A steel lever in a robot arm catches the elbow when it overruns. It stands between two buffers and swings against one or the other; you design that buffer. One alone has to absorb 18.5 J before the lever has turned 25°.

The lever is 14 mm thick and stands across the middle of a milled pocket, 80 mm long and 21 wide, with corners rounded 6.5 mm. Its pivot lies 17 mm to the side of the pocket's long centre line, so the far side of the buffer is squeezed more than the near side. Cables cross 28 mm above the pocket's floor and mustn't be touched at rest. The space is dry and closed. 800 a year, two in each robot.

From lever to pocket end there are 33 mm, and the energy needs nearly all of it. The buffer is 32.85 mm long, 19 wide and 25 high, which is 15.2 cm³. At an assumed 1.3 J/cm³ it takes 19.8 J, only 7% over the demand.

The lever presses it like a closing door. With urethane of 95 Shore A, at about 60 MPa from handbooks, the stiffness about the pivot is 277 N m/rad. So 18.5 J turns the lever by √(2 × 18.5 / 277) = 0.37 rad, or 21°. The middle is then squeezed by 19% and the outer edge by 30%. Both figures need a crash test.

The width leaves 1 mm on each side and the top is free, so the rubber can bulge upward. A 0.1 mm gap keeps it from pressing on the lever at rest. The back corners are rounded 6 mm to seat in the pocket. The plain outline is cut from 25 mm sheet.

The model, in OpenSCAD:

```openscad
// Elbow buffer. Urethane, 95 Shore A. Its back lies in the pocket's end, and it swells upward.

$fn = 96;

GLUE_GAP = 0.05;
BUFFER_H = 25;
BUFFER_R = 6;
STRIKER_PLAY = 0.1;
LEVER_T = 14;
LEVER_POCKET = [21, 80];
ELBOW_BUFFER_W = 19;

front = LEVER_T / 2 + STRIKER_PLAY;
back = LEVER_POCKET[1] / 2 - GLUE_GAP;

module plan() {
    hull() {
        translate([-ELBOW_BUFFER_W / 2, front])
            square([ELBOW_BUFFER_W, back - BUFFER_R - front]);
        for (side = [-1, 1])
            translate([side * (ELBOW_BUFFER_W / 2 - BUFFER_R), back - BUFFER_R])
                circle(r = BUFFER_R);
    }
}

linear_extrude(height = BUFFER_H)
    plan();
```
